Each of these buckets holds two conical 50 mL tubes in a centrifuge rotor; it hangs upright, swings level at speed and lifts straight off by hand. Taking the pivot axis as datum, it hangs on two 15.8 mm pins whose ends, their edges rounded to 1 mm, face each other 26.5 mm either side of the middle, straight out to 32.7 mm and then rounding into walls at 38 mm; the bench is 90 mm below, and the tubes' tips must lie 72 mm below. Tubes measure up to 29.5 × 120 mm with 35.5 mm caps and a 15 mm long tip cone ending 4 mm wide, and at 4,500 rpm, with the pivot 72 mm from the spin axis, each pulls up to 2.4 kN. Make 8,000 a year, fit for detergent, ethanol and a 121 °C autoclave.

Half the pull on the pins is the bucket's own, about 5.4 kN, so it has to be light and strong: 7075-T6, milled from bar and anodised. Die casting would suit 8,000 a year, but is too weak and porous here.

The bores are 30.4 mm at 36 mm pitch, which lets two 35.5 mm caps sit side by side. Their floors follow the tube's cone, 40° to the axis (80° across). The lugs sit at the waist between the bores, which keeps the pins close together.

Each lug has a 16 mm groove, open below so the bucket lifts off. A 2.3 mm deep chamfer at its outer end keeps it off the pin's rounded root, and a lead-in at its mouth finds the pin's end. The loaded corners have 0.8 mm radii.

The lower walls are 1.8 mm and the foot tapers. Two 8.5 mm blind holes remove about 22 g but leave 1.4 mm webs, the place to watch in a strength test.

CAD program (build123d, mm):

```python
"""Bucket."""

from math import cos, radians, sin, tan
from build123d import *

pivot_r = 72
swung_r = 144
pin_y = 26.5
top_z, lug_z, bottom_z = 19, -10, -76.5
band_r, body_r, foot_h, foot_angle = 18.3, 17, 18, 30
lug_w, lug_y, lug_angle, lug_blend = 22, 34.6, 20, 12
bevel_w, bevel_angle = 3, 30
groove_w, groove_chamfer, groove_angle = 16, 2.3, 30  # the chamfer keeps the groove off the trunnion's root
groove_y = pin_y - 0.3
lug_root = 0.8  # rounds the loaded corners, under the lugs and in the grooves; the trunnion's edge clears it
mouth_chamfer, mouth_w, mouth_offset = 2.5, 6, 2  # the groove floor's lead-in for the trunnion's end
bore_d, bore_pitch, lead_in = 30.4, 36, 0.5  # tube 50 hole: 30.2 to 31 when anodised
cone_angle, tip_d = 40, 4  # tube 50: its cone is 15 long, from 29.3 to a flat tip
cone_blend, tip_blend = 2.3, 2  # both clear of the tube
tip_z = pivot_r - swung_r
hole_d, hole_y, hole_chamfer = 8.5, 10.5, 0.3
hole_depth = 70
DOWN = (Align.CENTER, Align.CENTER, Align.MAX)


def slope(angle):
    return tan(radians(angle))


def rounded(*corners):
    """A closed outline in the open sketch, through corners (x, y) or (x, y, radius)."""
    outline = Face(Wire.make_polygon([c[:2] for c in corners]))
    for x, y, radius in (c for c in corners if len(c) == 3):
        outline = outline.fillet_2d(radius, [outline.vertices().sort_by_distance((x, y, 0))[0]])
    return add(outline)


def turned(*corners):
    """An outline of (r, z) corners, revolved about Z."""
    with BuildPart(mode=Mode.PRIVATE) as body:
        with BuildSketch(Plane.XZ):
            rounded(*corners)
        revolve(axis=Axis.Z)
    return body.part


def drilled(d, depth):
    """A drill's hole from z = 0 down to its point."""
    return turned((0, 0), (d / 2, 0), (d / 2, d / 2 * slope(31) - depth), (0, -depth))


def seat_z(r):
    """The height of a bore's conical floor at the radius r."""
    return tip_z + (r - tip_d / 2) / slope(cone_angle)


def bucket_plan():
    """The top of a bucket: a band round each bore, blended into the two lugs."""
    root = lug_w / 2 + lug_y * slope(lug_angle)
    with BuildSketch(mode=Mode.PRIVATE) as plan:
        with GridLocations(bore_pitch, 0, 2, 1):
            Circle(band_r)
        Polygon((root, 0), (lug_w / 2, lug_y), (-lug_w / 2, lug_y), (-root, 0), (-lug_w / 2, -lug_y), (lug_w / 2, -lug_y), align=None)
        fillet(plan.vertices().filter_by(lambda v: abs(abs(v.Y) - band_r) < 1), lug_blend)
    return plan.face()


r, tip_r = bore_d / 2, tip_blend * cos(radians(cone_angle))
tip = Pos(Z=seat_z(0) + tip_blend / sin(radians(cone_angle))) * Sphere(tip_blend)
bore = turned((0, top_z), (r + lead_in, top_z), (r, top_z - lead_in), (r, seat_z(r), cone_blend), (tip_r, seat_z(tip_r)), (0, seat_z(tip_r))) + tip
hole = drilled(hole_d, hole_depth)
with BuildPart() as bucket:
    with BuildSketch(Plane.XY.offset(bottom_z)):
        SlotCenterToCenter(bore_pitch, 2 * body_r)
    extrude(amount=lug_z - bottom_z)
    chamfer(bucket.edges().group_by(Axis.Z)[0], foot_h * slope(foot_angle), foot_h, reference=bucket.faces().sort_by(Axis.Z)[0])
    with BuildSketch(Plane.XY.offset(lug_z)):
        add(bucket_plan())
    extrude(amount=top_z - lug_z)
    fillet(bucket.faces().filter_by(Plane.XY).sort_by(Axis.Z)[1].inner_wires().edges(), lug_root)
    chamfer(bucket.edges().group_by(Axis.Z)[-1], lead_in)
    for side in (1, -1):
        split(bisect_by=Plane((0, side * (lug_y - bevel_w), top_z), z_dir=(0, -side * slope(bevel_angle), -1)))
        with BuildSketch(Plane.XZ.offset(-side * groove_y)):
            Circle(groove_w / 2)
            Rectangle(groove_w, 1 - lug_z, align=DOWN[1:])
        extrude(amount=-side * (lug_y - groove_y), mode=Mode.SUBTRACT)
        chamfer(bucket.edges(Select.LAST).filter_by(lambda e: abs(e.center().Y - side * lug_y) < 0.01 and abs(e.center().X) < groove_w / 2 + 0.01), groove_chamfer * slope(groove_angle), groove_chamfer,
                reference=bucket.faces().sort_by(Axis.Y, reverse=side < 0)[-1])
        groove_floor = bucket.faces().sort_by_distance((0, side * groove_y, 0))[0]
        fillet(groove_floor.edges().sort_by(Axis.Z)[1:], lug_root)
        with BuildSketch(Plane.XZ.offset(-side * groove_y)), Locations((0, lug_z - mouth_offset)):
            SlotCenterToCenter(mouth_w, 2 * (mouth_offset + mouth_chamfer))
        extrude(amount=side * (mouth_chamfer + 0.5), taper=45, mode=Mode.SUBTRACT)
    with Locations((0, 0, top_z)), GridLocations(0, 2 * hole_y, 1, 2):
        add(hole, mode=Mode.SUBTRACT)
        Cone(hole_d / 2, hole_d / 2 + hole_chamfer, hole_chamfer, align=DOWN, mode=Mode.SUBTRACT)
    with GridLocations(bore_pitch, 0, 2, 1):
        add(bore, mode=Mode.SUBTRACT)

result = bucket.part
```
